This lid closes a robotic mower's electronics tub; IPX5, shaded, 30,000 a year. Millimetres: x rearward from the front axle, z from the ground. The tub's rim is at z 150, inside corners (-135,±78) (24,±78) (100,±138) (308,±138) (428,±62). A 2.5 cord lies 5.4 outside it in a 1.9 groove. Pilots for 3.9 screws: (-149.5,±40) (-72,±92.5) (48,±115.5) (150,±152.5) (270,±152.5) (335,±138) (425,±81). The outer shell rests on the lid at (78,±148) and (360,±132), z 210, 70 N each, and at (-131,±97), z 153. Its underside is at z 163 at x -145, 192 at -50, 208 at 18 and 228 from 80 back. Its grip recess comes forward to x 433 between y ±52, from z 160 to 210. The stop key, when pressed, comes down to z 220 at (309,±58) and 221 at (309,±42). Inside, leads reach z 212 behind x 70; a gear of radius 27 at (400,0), top z 188, leans 1.7 rearward. Two 4 x 10 sensors need tips at (319.7,±58), z 225.4. Leads need holes of 14 diameter at (-54,0) (-42,±34) (-42,±56) (126,0) (240,0) (378,0). A snap-in membrane vent needs one of 8 at (372,34).

The lid is out of the sun, so ABS will do, and the volume pays for an injection mould. Walls are 3.2 mm with 0.7 degrees of draft. A flange 3 mm thick and 10 mm wide presses the cord from 2.5 to 1.9 mm, 24 %, and widens into a ribbed ear at each screw. The 162 mm across the tail has no screw and is the weakest stretch of the seal.

The roof steps up from z 162 at the nose to 219, under the shell and over the leads, and stays 1 mm below the pressed stop key. Four hollow towers, 20 mm wide at the foot, carry the shell, each with a web to the wall.

A plain rear wall would pass only 0.5 mm from the gear. A bay of 30 mm inside radius leaves 2.5 mm, and still 0.8 when the gear leans. Its wall is only 2.4 mm, so that it passes the grip recess by 0.7. The two sensors stand in closed towers with 1.8 mm walls, so they need no opening. The sprue stands in the lead hole at x 126, which is drilled afterwards.

CAD program (build123d, mm):

```python
"""Lid."""

import math
from build123d import *

ADD, CUT, KEEP = Mode.ADD, Mode.SUBTRACT, Mode.INTERSECT
SIDES = (-1, 1)
DRAFT = 1
CLEAR_4 = 4.4
OUTER_R = 1.5
RIB_R = 1.2


def tan(degrees):
    return math.tan(math.radians(degrees))


def both(half):
    """A symmetric outline from the corners (x, y) of its +y half."""
    return [*half, *((x, -y) for x, y in reversed(half) if y)]


def rect(x0, x1, y0, y1):
    return [(x0, y0), (x1, y0), (x1, y1), (x0, y1)]


DOME_X = 126
KEY_X = 309
KEY_POSTS, KEY_MAGNETS = ([(KEY_X, s * y) for s in SIDES] for y in (42, 58))
STOP_SWITCH = (4, 10, 12)
SWITCH_X = KEY_X + 10.7
SWITCH_TOP = 225.4
KEYPAD_LEAD_X = 240
TOWERS = [(x, s * y) for x, y in ((78, 148), (360, 132)) for s in SIDES]
TOWER_Z = 210
NOSE_SCREWS = [(-131, s * 97) for s in SIDES]
RIM_Z, FLANGE_T = 150, 3  # where tub and lid meet
WALL = 3.2
TUB_DRAFT = 0.7
FLANGE_W = 10
RIM = both([(-135, 78), (24, 78), (100, 138), (308, 138), (428, 62)])  # the inside, at the rim
LID_TOP = [(-150, 158), (-75, 180), (-5, 180), (18, 202), (80, 219), (450, 219)]
LID_SCREWS = [(x, s * y) for x, y in ((-149.5, 40), (-72, 92.5), (48, 115.5), (150, 152.5), (270, 152.5), (335, 138), (425, 81)) for s in SIDES]
THIN_HOLE = 14
VENT_HOLE = 8
LID_GROMMETS = [(-54, 0, 180), *((-42, s * y, 180) for y in (34, 56) for s in SIDES), (DOME_X, 0, 219), (KEYPAD_LEAD_X, 0, 219), (378, 0, 219)]
VENT = (372, 34)
REAR_X = 400
GEAR_BAY, BAY_WALL = (30, 192), 2.4  # the lid's bay, in which the gear stays free as the wheel's thrust leans the spindle: radius and top


def outline(corners, radius=0, z=0, inset=0):
    """A flat face at height z: the polygon with rounded corners, drawn in by inset."""
    p = [Vector(x, y, z) for x, y in corners]
    if sum(a.cross(b).Z for a, b in zip(p, p[1:] + p[:1])) < 0:
        p.reverse()
    arcs = []
    for a, b, c in zip(p[-1:] + p[:-1], p, p[1:] + p[:1]):
        u, v = (b - a).normalized(), (c - b).normalized()
        m, n = Vector(-u.Y, u.X), Vector(-v.Y, v.X)
        mitre, turn = (m + n) / (1 + m.dot(n)), math.copysign(1, u.cross(v).Z)
        if radius:
            r = max(radius - turn * inset, 0.4)
            centre = b + mitre * (inset + turn * r)
            arcs.append([centre - w.normalized() * turn * r for w in (m, mitre, n)])
        else:
            arcs.append([b + mitre * inset])
    edges = []
    for arc, following in zip(arcs, arcs[1:] + arcs[:1]):
        if radius:
            edges.append(Edge.make_three_point_arc(*arc))
        edges.append(Edge.make_line(arc[-1], following[0]))
    return Face(Wire(edges))


def ruled(*faces):
    return Solid.make_loft([f.outer_wire() for f in faces], ruled=True)


def block(corners, radius, z0, z1, inset=0, draft=DRAFT):
    """A drafted prism that narrows from z0 to z1."""
    return ruled(outline(corners, radius, z0, inset), outline(corners, radius, z1, inset + abs(z1 - z0) * tan(draft)))


def post(x, y, d, z0, z1, draft=0.7):
    """A drafted round boss or core pin, d across at z0."""
    plane, h = Plane((x, y, z0), x_dir=(1, 0, 0), z_dir=(0, 0, z1 - z0)), abs(z1 - z0)
    return Solid.make_cone(d / 2, d / 2 - h * tan(draft), h, plane) if draft else Solid.make_cylinder(d / 2, h, plane)


def rib(a, b, thick, z0, z1, draft=0.6):
    side = Vector(a[1] - b[1], b[0] - a[0]).normalized() * thick / 2
    return block([(p[0] + s * side.X, p[1] + s * side.Y) for p, s in ((a, 1), (b, 1), (b, -1), (a, -1))], 0, z0, z1, draft=draft)


def gusset(root, z0, tip, z1):
    """A web that tapers from one flat outline to another."""
    return ruled(outline(root, 0, z0), outline(tip, 0, z1))


def across(profile, y0, y1, radius=0):
    """A side profile (x, z) drawn out along y."""
    return Solid.extrude(Plane.XZ.offset(-y0) * outline(profile, radius), (0, y1 - y0, 0))


def level_edges(part, *heights):
    return ShapeList(e for e in part.edges() if any(all(abs((e @ at).Z - z) < 0.01 for at in (0, 0.5)) for z in heights))


def inside_corners(part, *heights):
    """The edges at which two faces meet in a sharp hollow; with heights, only the level ones there."""
    sides = {}
    for face in part.faces():
        for edge in level_edges(face, *heights) if heights else face.edges():
            sides.setdefault(edge, []).append(face.normal_at(edge @ 0.5))
    return ShapeList(edge for edge, normals in sides.items() if normals[0].cross(normals[-1]).dot(edge % 0.5) < -0.5)


def longer(edges, length):
    return edges.filter_by(lambda edge: edge.length > length)


def turned(profile):
    """A profile (r, z) revolved about z."""
    return Solid.revolve(Plane.XZ * outline(profile), 360, Axis.Z)


def pair(solid):
    return [solid, solid.mirror(Plane.XZ)]


def at_lid_screws(*solids):
    """Copies of these at each of the lid's screws, with their x toward the wall."""
    wall = outline(RIM, 10).outer_wire()
    ways = [wall.distance_to_with_closest_points(Vector(p))[1] - Vector(p) for p in LID_SCREWS]
    return [Plane(p, x_dir=way, z_dir=(0, 0, 1)) * solid for p, way in zip(LID_SCREWS, ways) for solid in solids]


LID_EAR = [(-6.5, -5), (7.5, -19), (7.5, 19), (-6.5, 5)]


def lid_body(depth):
    with BuildPart() as body:
        add(block(RIM, 10, RIM_Z, 225, depth - WALL, TUB_DRAFT))
        add(across([(x + depth / 3, z - depth) for x, z in LID_TOP] + [(450, 140), (-150, 140)], -160, 160, 9), mode=KEEP)
        roof = [face for face in body.faces() if face.normal_at().Z > 0.5]
        fillet(Shell(roof).edges().filter_by(lambda edge: sum(edge in face.edges() for face in roof) == 1), OUTER_R * WALL - depth)
    return body.part


def gear_bay(grow):
    r, top = GEAR_BAY[0] + grow, GEAR_BAY[1]
    return Pos(REAR_X, 0) * Rot(0, 0, 180) * turned([(0, RIM_Z), (r, RIM_Z), (r - (top - RIM_Z) * tan(TUB_DRAFT), top), (r - 5, top + 12), (0, top + 12)])


ear, ways = RIM_Z + FLANGE_T, [(10, 13)] * 2 + [(-8.5, 13.5)] * 2
to_wall = lambda k, thick, top: [rib((x, y), (x + k * dx, y - k * math.copysign(dy, y)), thick, RIM_Z, top) for (x, y), (dx, dy) in zip(TOWERS, ways)]
with BuildPart() as lid:
    add([lid_body(0), gear_bay(BAY_WALL), *to_wall(1.45, 3, TOWER_Z - 4), *(post(x, y, 20, RIM_Z, TOWER_Z, 2) for x, y in TOWERS)])  # each tower has a web to the wall, and a foot
    fillet(longer(inside_corners(lid.part), 50).filter_by(lambda edge: abs((edge % 0.5).Z) > 0.9), RIB_R)
    add([block(RIM, 10, RIM_Z, ear, -FLANGE_W), *at_lid_screws(block(LID_EAR, 2, RIM_Z, ear)), *to_wall(1, 14, ear)])
    fillet(inside_corners(lid.part, ear), RIB_R - 0.1)
    add(at_lid_screws(*pair(gusset(rect(-3, 13.5, 4.8, 7.2), ear - 0.5, rect(10, 13.4, 5, 7), ear + 7))))  # ribs from each ear to the wall
    add(pair(block([(-141, 80), (-141, 103), (-124, 107), (-112, 80)], 4, RIM_Z, ear)))
    add([lid_body(WALL), gear_bay(0)], mode=CUT)
    for wall, mode in ((1.8, ADD), (0, CUT)):  # a closed tower for each stop switch
        x, y = (size / 2 + 0.25 + wall for size in STOP_SWITCH[:2])
        add([Pos(SWITCH_X, at) * block(rect(-x, x, -y, y), 1 + wall, LID_TOP[-1][1] - WALL + wall, SWITCH_TOP + wall) for _, at in KEY_MAGNETS], mode=mode)
    add([post(x, y, 15, RIM_Z, TOWER_Z - FLANGE_T, 2) for x, y in TOWERS], mode=CUT)
    add([post(x, y, CLEAR_4, ear, RIM_Z, 0) for x, y in LID_SCREWS + NOSE_SCREWS] + [post(x, y, CLEAR_4, TOWER_Z, TOWER_Z - FLANGE_T, 0) for x, y in TOWERS]
        + [post(x, y, THIN_HOLE, z, z - WALL, 0) for x, y, z in LID_GROMMETS] + [post(*VENT, VENT_HOLE, LID_TOP[-1][1], LID_TOP[-1][1] - WALL, 0)], mode=CUT)

result = lid.part
```
